We need the inner lid of a trolley's chain case: take it off and the whole lower chain lies bare. One goes on each side, ten a year.

Measure from the floor under the front axle, x rearward, z up. Sprockets sit at (0, 100) and (305, 100), and the chain reaches 40.6 mm from their centres. Between them, idlers at (72, 98) and (233, 98), 21 mm in radius, carry the chain over their tops. A 1.5 mm rim will stand on the lid, flush with its edge. Pillars tapped M4 end at the lid at (-37, 137), (58, 65), (247, 65) and (342, 63).

Keep clear of four things: a step's edge, which comes up to (117, 98.5); a motor plate in the lid's own plane, above z = 142 and behind x = 199; a deck beam at z = 155; and the chassis's front cross tube, whose rear face stands at x = -49 from z = 75 to 115.

This is a cover with no load, so 1.5 mm 5052-H32 sheet is enough, laser-cut flat and powder coated with its rim. Being flat, one cut shape serves both sides.

The outline keeps 46 mm from each axle. That holds the 1.5 mm rim and leaves 3.9 mm to the chain. It also puts the top edge at z = 146, 9 mm under the deck beam, and the front edge at x = -46, 3 mm behind the cross tube.

Between the idlers the lower edge rises to z = 106 in an arch, which passes the step's edge with about 7 mm to spare. The chain runs over the idlers there, so it still lies above the arch.

Behind x = 198.5 the top edge drops to z = 141.5, 0.5 mm below the motor plate, so the lid comes off without touching the motor. Four 4.5 mm holes take the M4 screws.

The part in FreeCAD (millimetres):

```python
"""Chain lid, drawn flat: y here is the brief's z, and z here runs through the sheet."""

import math

import FreeCAD as App
import Part
from FreeCAD import Vector

CHASSIS_TUBE = (30, 30, 2)
THIN = 1.5
CLEAR = {3: 3.4, 4: 4.5, 5: 5.5, 6: 6.6, 8: 9, 10: 11}
WHEEL_D = 200
WHEELBASE = 305
AXLE_Z = WHEEL_D / 2
CASE_STANDOFF = (7.1, 30)
CASE_IN = CASE_STANDOFF[1] - THIN
MOTOR_AT = (272, 250)
CASE_R, ARCH, ARCH_Z, CASE_SCREW = 46, (80, 112), 106, (58, 65)  # the edge of a 160 mm step comes to x = 117, z = 98.5
PLATE_Z = 142
GUARD_FOOT = 73
TRAY_TUBE_X, TRAY_TUBE_Z = 390, 160
TRAY_Z = TRAY_TUBE_Z + CHASSIS_TUBE[1] / 2


def holes(shape, places, d, z, depth):
    """Holes that go down into the piece from height z."""
    drills = [Part.makeCylinder(d / 2, depth, Vector(x, y, z - depth)) for x, y in places]
    return shape.cut(drills)


def block(x0, x1, y0, y1, z0, z1):
    return Part.makeBox(x1 - x0, y1 - y0, z1 - z0, Vector(x0, y0, z0))


def outline(corners):
    """A face through corners (x, y) or (x, y, radius)."""
    points = [Vector(c[0], c[1], 0) for c in corners]
    starts, ends, arcs = [], [], []
    for i, c in enumerate(corners):
        p = points[i]
        if len(c) == 2:
            starts.append(p)
            ends.append(p)
            arcs.append(None)
            continue
        r = c[2]
        back = (points[i - 1] - p).normalize()
        ahead = (points[(i + 1) % len(points)] - p).normalize()
        half = back.getAngle(ahead) / 2
        start = p + back * (r / math.tan(half))
        end = p + ahead * (r / math.tan(half))
        middle = p + (back + ahead).normalize() * (r / math.sin(half) - r)
        starts.append(start)
        ends.append(end)
        arcs.append(Part.Arc(start, middle, end).toShape())

    edges = []
    for i, arc in enumerate(arcs):
        edges.append(Part.LineSegment(ends[i - 1], starts[i]).toShape())
        if arc:
            edges.append(arc)
    return Part.Face(Part.Wire(edges))


def case_corners():
    """The chain case's outline, anticlockwise from the upper front corner; its arch clears the step's edge."""
    low, top, (foot, crown) = AXLE_Z - CASE_R, AXLE_Z + CASE_R, ARCH
    return [(-CASE_R, top, 8), (-CASE_R, low, 45), (foot, low, 25), (crown, ARCH_Z, 10), (WHEELBASE - crown, ARCH_Z, 10), (WHEELBASE - foot, low, 25), (WHEELBASE + CASE_R, low, 8), (WHEELBASE + CASE_R, top)]


def case_screws():
    corner = CASE_R - 9
    return [(-corner, AXLE_Z + corner), CASE_SCREW, (WHEELBASE - CASE_SCREW[0], CASE_SCREW[1]), (WHEELBASE + corner, AXLE_Z - corner)]


PLATE_NOTCH = (MOTOR_AT[0] - GUARD_FOOT - 0.5, PLATE_Z - 0.5)  # lid and rim end at the motor plate


def clear_motor_plate(shape):
    return shape.cut(block(PLATE_NOTCH[0], TRAY_TUBE_X, PLATE_NOTCH[1], TRAY_Z, 0, CASE_IN))


lid = outline(case_corners()).extrude(Vector(0, 0, THIN))
lid = clear_motor_plate(lid)
lid = holes(lid, case_screws(), CLEAR[4], THIN, THIN)

result = lid.removeSplitter()
Part.show(result)
```
